A lid for the small gearbox that turns a robot's side brush. It also carries the motor.

- Datum: brush axis; heights from the chassis floor. Axes at 0, 14, 28 and 42 mm in a line.
- The case's rim lies at z 12.6. Its outline is a band round two circles of radius 13.7 mm at 0 and 42, with screw ears at (8.5, ±16.9) and (59, 0) for 2.9 mm screws.
- Gear tops: z 5.2, 8.6 and 12 at axes 0, 14 and 28. The wheels at 14 and 28 have a tip radius of 11.35 mm and are 3 mm thick. No gear may rise out of mesh.
- The brush gear turns on a fixed steel pin, 2 x 12 mm, whose lower end is at z 1.1. The pins at 14 and 28 stand in the case and reach z 13.1.
- Motor at 42: 24.4 mm can, 30 g, boss 6.4 x 1.6 mm, two M2 holes 16 mm apart across the line.
- Peak brush torque 0.05 N m.
- Needed: 200,000 a year.

Nothing turns in the lid itself, so ABS is enough and costs less than a bearing plastic. It is a flat injection moulding, 1.8 mm thick, that follows the case's rim and ears.

Three bosses reach down to 0.2 mm above the gears and keep them in mesh. The boss at the brush axis passes the next wheel, whose teeth come within 14 − 11.35 = 2.65 mm of that axis. A boss of 4.6 mm diameter clears them by 0.35 mm. The same holds one axis further on.

The brush gear's pin is pressed into a 1.97 mm hole, 7.7 mm deep. The other two pins are already fixed in the case, so their holes are 2.05 mm: they steady the pins without fighting the case's spacing. All three holes are blind, which keeps grease in and dust out.

The motor sits on top. A 6.6 mm hole centres its boss, and two 2.2 mm holes take its screws from below. The ears have 3.2 mm holes, so one set of screws holds lid, case and chassis.

The model, in OpenSCAD:

```openscad
// Side gear lid.

$fn = 96;
eps = 0.01;

CASE_WALL = 1.8;
DRAFT = 0.6;
BOSS = 6;
CLEAR = 3.2;
PRESS = 0.05;
PIN_PRESS = 0.03;
FINE = 0.5;
PINION = 12;
SIDE_TEETH = 44;
GEAR_PIN = 2;
CASE_DEPTH = 12.6;
COVER_TOP = CASE_DEPTH + CASE_WALL;
SIDE_PIN_Z = 13.1;
SIDE_STEP = FINE * (PINION + SIDE_TEETH) / 2;
SIDE_R = 13.7;
SIDE_EARS = [[8.5, 16.9], [8.5, -16.9], [59, 0]];
SIDE_MOTOR_PITCH = 16;
SIDE_LEVELS = [2.2, 5.6, 9];
SIDE_FACE = 3;

SIDE_AXES = [for (k = [0:3]) [k * SIDE_STEP, 0]];

module slot(d, start, end) {
    hull()
        for (p = [start, end])
            translate(p) circle(d = d);
}

// The outline of a band stretched round the first and last axes.
module side_outline() {
    hull()
        for (axis = [SIDE_AXES[0], SIDE_AXES[3]])
            translate(axis) circle(SIDE_R);
}

module side_ears() {
    for (ear = SIDE_EARS)
        slot(BOSS + 0.6, ear, [min(ear[0], SIDE_AXES[3][0] + 9), ear[1] / 2]);
}

// A post hanging from the lid down to z = end; it narrows toward the end by the draft.
module post(d, centre, end) {
    height = CASE_DEPTH - end;
    translate([centre[0], centre[1], CASE_DEPTH + eps])
        mirror([0, 0, 1])
            cylinder(h = height + eps, r1 = d / 2, r2 = d / 2 - height * tan(DRAFT));
}

// The room of cored holes.
module cores(d, centres, start, end) {
    for (centre = centres)
        translate([centre[0], centre[1], start])
            cylinder(h = end - start, d = d);
}

module through_cores(d, centres) {
    cores(d, centres, CASE_DEPTH - eps, COVER_TOP + eps);
}

difference() {
    union() {
        translate([0, 0, CASE_DEPTH])
            linear_extrude(CASE_WALL) {
                side_outline();
                side_ears();
            }
        for (i = [0:2])
            post(4.6, SIDE_AXES[i], SIDE_LEVELS[i] + SIDE_FACE + 0.2);
    }

    cores(GEAR_PIN - PIN_PRESS, [SIDE_AXES[0]], 0, SIDE_PIN_Z);
    cores(GEAR_PIN + PRESS, [SIDE_AXES[1], SIDE_AXES[2]], 0, SIDE_PIN_Z + 0.1);
    through_cores(6.6, [SIDE_AXES[3]]);
    through_cores(2.2, [for (side = [1, -1]) [SIDE_AXES[3][0], side * SIDE_MOTOR_PITCH / 2]]);
    through_cores(CLEAR, SIDE_EARS);
}
```
